In a camera gimbal a 6 mm steel axle has to turn a yoke, a 3 mm plate through which it passes. One piece must carry the torque from axle to yoke, centre the yoke on the axle and set the axle's end play.

Distances from the yoke's outer face:
- The axle ends 6 mm outside it and has a 2 mm cross hole 3 mm outside it.
- The yoke has an 8 mm hole round the axle and two 3.2 mm screw holes, 11.5 mm to either side. M3 × 8 button screws come from its inner face.
- The inner ring of a ball bearing faces the yoke 4.9 mm inside; leave 0.3 mm of play.

The drive can stall at 3.3 N m on the axle. The piece must come off for service. 500 a year.

Three jobs on one axis suggest one solid piece: a bar with a boss, milled from 6061-T6.

The boss does the centring. It is 7.98 mm across, for the yoke's 8 mm hole, and 4.6 mm long, so it passes through the yoke and stops 0.3 mm short of the bearing. No shims are needed.

The bar is 6 mm thick, flush with the axle's end, and the cross hole falls in its middle. A 2 × 14 mm spring pin takes the torque and can be driven out again. At the axle's surface it sees 3,300 / 6 = 550 N in each shear plane. The bar's middle is 14 mm round so that it supports the pin over its full length, at about 41 MPa.

Two ears, 7 mm wide, reach out to M3 threads. The screws engage 5 mm and carry 3,300 / 23 = 143 N each. Fillets of 4.8 mm blend the ears into the middle.

The model, in CadQuery:

```python
"""Drive bar. z counts inward from the axle's end, so the yoke's outer face is at z = 6."""

import cadquery as cq

PLATE = 2
M3 = 3
EYE = 4.8  # radius of the fillets between the ears and the middle
CLAMP = 15.5  # common to BEARING_FACE and YOKE_FACE, so it cancels out in the boss's length
YOKE_T = 3
YOKE_PAD_H = 5
BEARING_FLANGE_W = 1.1
AXLE_HOLE = 6
COLLAR_D = 7.98
END_PLAY = 0.3
PIN_D = 2
PIN_L = 14
BEARING_FACE = CLAMP + PLATE + BEARING_FLANGE_W
YOKE_FACE = CLAMP + YOKE_PAD_H + YOKE_T
BAR_T, BAR_SCREW, BAR_BOSS = 6, 11.5, YOKE_FACE - BEARING_FACE - END_PLAY
BAR_HOLES = [(0, -BAR_SCREW), (0, BAR_SCREW)]


def pin_holes(*heights):
    """Cross holes along x for spring pins, as a tool to cut with."""
    points = [(0, z) for z in heights]
    return cq.Workplane("YZ").pushPoints(points).circle(PIN_D / 2).extrude((PIN_L + 1) / 2, both=True)


ears = cq.Workplane("XY").slot2D(2 * BAR_SCREW + 7, 7, 90).extrude(BAR_T)

drive = (
    cq.Workplane("XY")
    .circle(PIN_L / 2)
    .extrude(BAR_T)
    .union(ears)
    .edges("|Z")
    .filter(lambda e: 1 < abs(e.Center().y) < BAR_SCREW - 1)  # where the ears meet the middle
    .fillet(EYE)
    .union(cq.Workplane("XY").circle(COLLAR_D / 2).extrude(BAR_T + BAR_BOSS))
    .faces(">Z")
    .workplane(origin=(0, 0, 0))
    .hole(AXLE_HOLE)
    .pushPoints(BAR_HOLES)
    .hole(M3)
    .cut(pin_holes(BAR_T / 2))
)

result = drive
```
